Needed: the floor for the middle third of a curved cable tray, in which an energy chain slides on its side. Sizes are from the ring's axis and from the middle line of this 65° third.

- Outer posts at 0° and ±22.5°: two M6 threads each, at radius 1,075, 15 mm each side of the post's middle.
- Two corner brackets below, with M6 screws 899 mm out and 148 mm each side of the middle line.
- The inner posts' corners reach radius 882. The cover above ends at 1,100.
- Upright aluminium walls, 2 mm thick, are welded on at inside radii 894, 958 and 1,098.
- The chain's fixed end is held by two M4 screws at radii 1,026 and 1,042, 1.2° from the middle line. With the base closed, they can't be reached from below.
- Five cables of 4 to 8 mm come up at radius 1,078, on the other side of the middle line.
- The chain must slide freely over the posts' and brackets' screws. Ten a year.

A flat ring segment, laser-cut from 5052, which welds well to the walls.

- **Thickness, 6 mm.** The screws must lie flush under the chain. An M6 countersink is 3.4 mm deep and would break through a 3 mm sheet. The same 6 mm gives the chain anchor's two M4 screws over eight turns of thread, so they need no nuts.
- **Inner edge at radius 886.** This passes the posts' corners by 4 mm.
- **Outer edge at 1,100,** level with the outer wall's outside and with the cover.
- **Eight countersunk holes:** two over each of the three outer posts, and one over each corner bracket.
- **Cable slot, 22 × 85 mm,** with rounded ends. The five cables pass side by side, and the slot starts 10 mm beyond the middle post.

The edges of the outline are broken by 0.35 mm on both faces. Sharp edges at the cable slot could chafe the cables, so these are rounded by 1 mm on both faces.

The part in CadQuery (millimetres):

```python
"""Middle tray floor."""

import math
import cadquery as cq

RAIL_R = 850
PROFILE = 30
FACET, POST_OFF = 45, 10
FACET_AT = RAIL_R * math.cos(math.radians(POST_OFF)) - PROFILE  # from the axis to the posts' inner faces
POST_SIDE = RAIL_R * math.sin(math.radians(POST_OFF))
POSTS = [(f, s) for f in range(-90, 91, FACET) for s in (-1, 1) if abs(f + s * POST_OFF) < 90]  # facet and side
SKIN_SPAN, OUTER_POST_R = 22.5, 1075
OUTER_POSTS = [k * SKIN_SPAN for k in range(-4, 5)]
TRAY_T = 6
TRAY_IN = 886
COVER_R = 1100
COVER_SPAN = 65
KNEE_HOLE = 32
AZIMUTH = 120
PITCH = 35
BASE_LINKS, CHAIN_IN, CHAIN_OUT, TOW_ANGLE, TURN_ANGLE = 56, 920, 1078, -8, 198
DROP_SLOT = (-125, -40)
ANCHOR_SCREWS = (-36, -52)
CLEARANCE = {3: 3.4, 4: 4.5, 5: 5.5, 6: 6.6, 8: 9}
LASER_BREAK = 0.35


def polar(r, angle, about=(0, 0)):
    return (about[0] + r * math.cos(math.radians(angle)), about[1] + r * math.sin(math.radians(angle)))


def turned(point, angle):
    return polar(point[1], angle + 90, polar(point[0], angle))


def shifted(points, by):
    return [(x + by[0], y + by[1]) for x, y in points]


def heading(a, b):
    return math.degrees(math.atan2(b[1] - a[1], b[0] - a[0]))


def between(points, a0, a1):
    return [p for p in points if a0 < heading((0, 0), p) < a1]


def sector(r0, r1, a0, a1):
    middle = (a0 + a1) / 2
    return (
        cq.Workplane("XY")
        .moveTo(*polar(r0, a0))
        .threePointArc(polar(r0, middle), polar(r0, a1))
        .lineTo(*polar(r1, a1))
        .threePointArc(polar(r1, middle), polar(r1, a0))
        .close()
    )


OUTER_BORES = [turned((OUTER_POST_R, k * PROFILE / 2), a) for a in OUTER_POSTS for k in (-1, 1)]
KNEE_BORES = [turned((FACET_AT + 2 * PROFILE + KNEE_HOLE, s * POST_SIDE), f) for f, s in POSTS]


def base_chain(orbit, turn):
    """The chain's pins, from its moving end along the inner wall, round the turn, and back along the outer wall to its fixed end; they lie half a turn from the floor."""
    bend, turn = (CHAIN_OUT - CHAIN_IN) / 2, TURN_ANGLE + turn

    def along(s):
        if s < 0:
            return polar(CHAIN_IN, turn + math.degrees(s / CHAIN_IN))
        if s > math.pi * bend:
            return polar(CHAIN_OUT, turn - math.degrees((s - math.pi * bend) / CHAIN_OUT))
        return polar(bend, turn + 180 - math.degrees(s / bend), polar(CHAIN_IN + bend, turn))

    s = math.radians(AZIMUTH + TOW_ANGLE + orbit - turn) * CHAIN_IN
    pins = [along(s)]
    for _ in range(BASE_LINKS):
        for _ in range(6):
            s += PITCH - math.dist(along(s), pins[-1])
        pins.append(along(s))
    return pins


def beside_link(a, b, offsets):
    return shifted([turned((PITCH / 2, y), heading(a, b)) for y in offsets], a)


BASE_PINS = base_chain(0, 0)

a0, a1 = -COVER_SPAN / 2, COVER_SPAN / 2
floor = sector(TRAY_IN, COVER_R, a0, a1).extrude(TRAY_T).faces("|Z").edges().chamfer(LASER_BREAK)

# ISO 10642 screws, with the heads at the top; chain anchor
top = cq.Workplane("XY", origin=(0, 0, TRAY_T))
floor = (
    floor.copyWorkplane(top)
    .pushPoints(between(OUTER_BORES + KNEE_BORES, a0, a1))
    .cskHole(CLEARANCE[6], 2 * 1.12 * 6, 90)
    .copyWorkplane(top)
    .pushPoints([turned(p, 180) for p in beside_link(*BASE_PINS[-2:], ANCHOR_SCREWS)])
    .hole(4)
)

# the cables' way down
drop = (
    cq.Workplane("XY")
    .center(CHAIN_OUT, sum(DROP_SLOT) / 2)
    .rect(22, DROP_SLOT[1] - DROP_SLOT[0])
    .extrude(TRAY_T)
    .edges("|Z")
    .fillet(10)
)
rims = cq.selectors.BoxSelector(
    (CHAIN_OUT - 12, DROP_SLOT[0] - 1, -1), (CHAIN_OUT + 12, DROP_SLOT[1] + 1, TRAY_T + 1)
)
floor = floor.cut(drop).faces("|Z").edges(rims).fillet(1)  # so that the slot doesn't chafe the cables

result = floor
```
